A jigsaw's flat rod goes up and down 18 mm, 50 times a second. This part joins the blade to its lower end.

Datum: X rearward from the rod's rear face, Z up from its lower end.

- Rod: 10 wide, 3 thick; 3 mm rivet at Z 6, with a 6 mm grip that includes a 0.6 mm leaf spring.
- Leaf: reaches the shank from the left; its tab needs a foothold at Z 1.5.
- Blade: T-shank 1.2 to 1.45 thick, 6.3 wide, back edge at X 3.5. Lugs 1.2 proud begin at Z −10.7; 45-degree shoulders start at Z −7.3 and end at a 4 mm tang. It enters from below.
- Locking lever: 4 thick, on a 2.5 mm pin at X −7.4, Z −14.7; opens 18 degrees.
- Lever spring: 4 across, foot at X −13.8, Z −20.8.
- Room: X −18.5 to 8, narrowing to X 5 between Z 1 and Z 5; Z up to 13, 16 wide. Behind X 3 the blade's roller frame stands below, up to Z −18.5.
- Blade pull 160 N.
- 100,000 a year.

Slot, V seat, lever gap and spring seat all meet in one small piece that is hammered 50 times a second. I make it by metal injection moulding in 42CrMo4, hardened to 45 HRC.

A step under the rod's end takes the push directly. On the pull, the body hangs on the rivet: 160 N over 7.1 mm² is 23 MPa in shear. The riveted tongue is 2.4 mm thick, which with rod and leaf makes up the 6 mm grip.

The shank lies in a pocket open to the left, so the tool can form it and the leaf can reach in. Only the lowest 3 mm has a wall on the left too; its front opens into the lever's gap. That mouth is 1.6 mm wide and chamfered, so the blade finds it. At the top, two 45-degree faces centre the shoulders.

A flat ledge 1.5 mm deep carries the leaf's tab and keeps it from turning on the single rivet. The lever's gap is 4.1 mm at its narrow end, and the body is 9 mm wide.

The part in CadQuery (millimetres):

```python
"""Clamp body. X runs rearward, Y up and Z to the left from mid-width; the brief's datum is at X = 30, Y = 37."""

import math
import cadquery as cq

RIB_DRAFT = 0.6
ROD_X = 28.5
ROD_T = 3
ROD_ENDS = (37, 125.5)
RIVET_Z = 43
RIVET_HOLE = 3.1
BLADE_T = 1.4
BLADE_BACK = 33.5
BLADE_TOP = 35
SHANK_W, TANG_W, LUG, LUG_Z, LUG_H = 6.3, 4, 1.2, 26.3, 3.4
PIVOT = (22.6, 22.3)
LEVER_OPEN = 18
LEVER_T = 4
CLAMP_W = 9
CLAMP_FOOT, CLAMP_SPRING, TONGUE = 20, (16.2, 16.2, 26), (2.4, 3.3)  # the slot's mouth; the spring's x, foot and head; the tongue's thickness and left face
LEAF_Z = (37.5, 38.5, 47.5)
LEAF_LEDGE = 1.5  # its tab stands on this flat ledge of the clamp body, which keeps it from turning on the rivet


def inset(points, by):
    """The polygon with each side moved inward, by one amount for each side."""
    sides = [cq.Vector(*b) - cq.Vector(*a) for a, b in zip(points, points[1:] + points[:1])]
    turn = math.copysign(1, sum(cq.Vector(*p).cross(s).z for p, s in zip(points, sides)))
    out = []
    for i, p in enumerate(points):
        u, v = sides[i - 1].normalized(), sides[i].normalized()
        sine = u.cross(v).z
        step = (v * by[i - 1] - u * by[i]) * (1 / sine) if abs(sine) > 1e-6 else cq.Vector(-v.y, v.x) * by[i]
        out.append((p[0] + turn * step.x, p[1] + turn * step.y))
    return out


def tan(degrees):
    return math.tan(math.radians(degrees))


def prism(points, low, high, draft, at=0):
    """A drafted extrusion along Z that has the given outline at Z = at; draft may differ from side to side."""
    draft = draft if isinstance(draft, list) else [draft] * len(points)
    rings = [[(*p, z) for p in inset(points, [(z - at) * tan(a) for a in draft])] for z in (low, high)]
    return cq.Workplane(obj=cq.Solid.makeLoft([cq.Wire.makePolygon(ring, close=True) for ring in rings], True))


def slab(points, half, draft):
    """An extrusion to both sides of the plane Z = 0, drafted from it."""
    one = prism(points, 0, half, draft)
    return one.union(one.mirror("XY"))


def rect(x0, y0, x1, y1):
    return [(x0, y0), (x1, y0), (x1, y1), (x0, y1)]


def shank_head(spare=0):
    """The shank from the outer corner of its front lug over the tang to that of its rear lug; spare widens all but the shoulders."""
    lug, mid = SHANK_W / 2 + LUG + spare, BLADE_BACK - SHANK_W / 2
    half = [(lug, LUG_Z + LUG_H - spare), (TANG_W / 2 + spare, LUG_Z + LUG_H + SHANK_W / 2 + LUG - TANG_W / 2 - spare), (TANG_W / 2 + spare, BLADE_TOP + 6 * spare)]
    return [(mid - x, z) for x, z in half] + [(mid + x, z) for x, z in half[::-1]]


def swung(point, about, angle):
    x, y = point[0] - about[0], point[1] - about[1]
    c, s = math.cos(math.radians(angle)), math.sin(math.radians(angle))
    return (about[0] + x * c - y * s, about[1] + x * s + y * c)


rod, neck, (x, foot, head), seat = ROD_X + ROD_T / 2, BLADE_BACK - SHANK_W, CLAMP_SPRING, shank_head(0.05)
front, back, floor, bridge = seat[0][0], seat[-1][0], -BLADE_T / 2, CLAMP_FOOT + 3

# the outside
ledge = (rod + TONGUE[0] + LEAF_LEDGE, LEAF_Z[1])
stop = [swung((u, head), PIVOT, LEVER_OPEN) for u in (18.8, 13.7)]
outline = [
    (13, foot - 1.5), (23, foot - 1.5), (25.5, CLAMP_FOOT), (36.7, CLAMP_FOOT), (36.7, 36),
    ledge, (rod + TONGUE[0], ledge[1]), (rod + TONGUE[0], 48), (rod, 48),
    (rod, ROD_ENDS[0]), (26.5, ROD_ENDS[0]), (24.3, 29.3), (22.3, 28.5), (20.3, 26.2), *stop,
]
body = slab(outline, CLAMP_W / 2, [0 if p == ledge else RIB_DRAFT for p in outline])

# the blade's way in
plan = rect(front, floor - 0.2, back, -floor)
mouth = (
    prism(plan, CLAMP_FOOT, CLAMP_FOOT + 1.2, [40, 25, 40, 25], at=CLAMP_FOOT + 1.2)
    .union(prism(plan, CLAMP_FOOT + 1.2, bridge, 0))
    .rotate((0, 0, 0), (1, 0, 0), -90)
)

# the lever's gap
gap = slab([(5, foot + 0.6), (neck + 0.3, foot + 0.9), (neck + 0.3, 29.3), (5, 35)], 3, 0).intersect(
    prism(rect(-LEVER_T / 2 - 0.05, 5, LEVER_T / 2 + 0.05, 45), 4, 30, 0.5, at=neck)
    .rotate((0, 0, 0), (0, 1, 0), 90)
)

# the holes for the rivet and the lever's pivot
rivet = cq.Workplane("YZ", origin=(rod, RIVET_Z, 0)).circle(RIVET_HOLE / 2).extrude(60 - rod)
pivot = cq.Workplane("XY", origin=(*PIVOT, -5)).circle(2.5 / 2).extrude(10)

# the recesses for shank, leaf and spring
shank = prism([(front, bridge), *seat, (back, bridge)], floor, 5, -RIB_DRAFT, at=floor)
tang = prism(rect(20, 30, 40, seat[2][1] + 0.2), 1, 5, -RIB_DRAFT)
leaf = prism(rect(20, 34, 40, 50), TONGUE[1], 5, 0)
spring = slab(rect(x - 2.1, foot, x + 2.1, foot + 1.3), 5, -RIB_DRAFT)

result = (
    body.cut(mouth)
    .cut(gap)
    .cut(rivet)
    .cut(shank)
    .cut(tang)
    .cut(leaf)
    .cut(spring)
    .cut(pivot)
)
```
